This tank holds the water-glycol of a bench chiller at -15 to 35 °C: 1.5 litres to run on and another 1.5 back from the hoses, with 0.2 litres displaced by coil and pump. Four 12 mm posts at ±121 mm lengthwise and ±96 mm across carry it; below their tops a tray floor lies at 118 mm with 18 mm of insulation on it, and above them a 266 x 214 mm lid on a sponge gasket takes M4 screws at the posts, (±42.2, ±100.5) and (±126.5, 0). The coil measures 218 x 166 mm, the housing is 223 mm wide inside, and two stainless tubes with 1 mm walls are welded into the floor 62 mm left of the middle: an 8 mm outlet 70 mm forward, and a 12 mm overflow 33 mm forward that spills 4 mm below the post tops; we need 2,000 a year.

Three litres of liquid plus 0.2 for coil and pump must fit below the overflow. The inside is 230 x 178 mm, or 404 cm² with its round corners, and the overflow stands 95 mm above the floor, so it holds 404 x 9.5 = 3.8 litres. The coil keeps 6 mm to the walls.

The tank is deep-drawn from 1 mm stainless 304. A folded box would need leak-tight corner welds in each of 2,000 units, while a drawn one has no seam. Drawing asks for round corners: 26 mm between the walls, 7 mm at the floor and 4 mm under the rim. The 1 mm floor matches the tube walls, so both sides of those welds melt alike.

The rim is 17 mm wide, 13 of it flat, enough for gasket and M4 screws, and it rests on the posts. The two floor holes are made after drawing, which would pull them out of shape.

The part in build123d (millimetres):

```python
"""Tank. The origin is the middle of the floor's underside, 100 below the post tops; x points to the rear, y to the left."""

from build123d import *

SIDES = (-1, 1)
ON = (Align.CENTER, Align.CENTER, Align.MIN)
CUT = Mode.SUBTRACT
M4_CLEAR = 4.5
SKIN = 1
GLASS_Y = 62
TANK_X, TANK_SIZE, TANK_R, TANK_H, RIM_SIZE = 195, (232, 180), 26, 100, (266, 214)
RIM_X, RIM_Y = RIM_SIZE[0] / 2 - 6.5, RIM_SIZE[1] / 2 - 6.5
POSTS = [(a * 121, b * 96) for a in SIDES for b in SIDES]
RIM_BOLTS = [(a * RIM_X / 3, b * RIM_Y) for a in SIDES for b in SIDES] + [(a * RIM_X, 0) for a in SIDES]
OUTLET = (125, GLASS_Y)
OUTLET_D = 8.2
OVERFLOW = (162, GLASS_Y)
OVERFLOW_D = 12.2


def on_tank(*points):
    """Places in the case, measured from the tank's middle."""
    return [(x - TANK_X, y) for x, y in points]


def holes(d, *points):
    """Round holes in the open sketch."""
    with Locations(*points):
        Circle(d / 2, mode=CUT)


def rim():
    with BuildSketch() as outline:
        RectangleRounded(*RIM_SIZE, 7)
        holes(M4_CLEAR, *POSTS, *RIM_BOLTS)
    return outline.sketch


def tank_form(inset):
    """The tank's outside (inset 0) or inside (inset SKIN), hanging from a slab."""
    with BuildPart() as form:
        with BuildSketch(Plane.XY.offset(inset)):
            RectangleRounded(TANK_SIZE[0] - 2 * inset, TANK_SIZE[1] - 2 * inset, TANK_R - inset)
        extrude(amount=TANK_H)
        fillet(form.edges().group_by(Axis.Z)[0], 7 - inset)
        with Locations((0, 0, TANK_H + inset)):
            Box(520, 470, 30, align=ON)
        fillet(form.faces().filter_by(Plane.XY).sort_by(Axis.Z)[1].inner_wires()[0].edges(), 4 + inset)
    return form.part


with BuildPart() as tank:
    add(tank_form(0))
    add(tank_form(SKIN), mode=CUT)
    extrude(rim(), amount=TANK_H + SKIN, mode=Mode.INTERSECT)
    for place, d in ((OUTLET, OUTLET_D), (OVERFLOW, OVERFLOW_D)):
        with Locations(*on_tank(place)):
            Hole(d / 2, 2 * SKIN)

result = tank.part
```
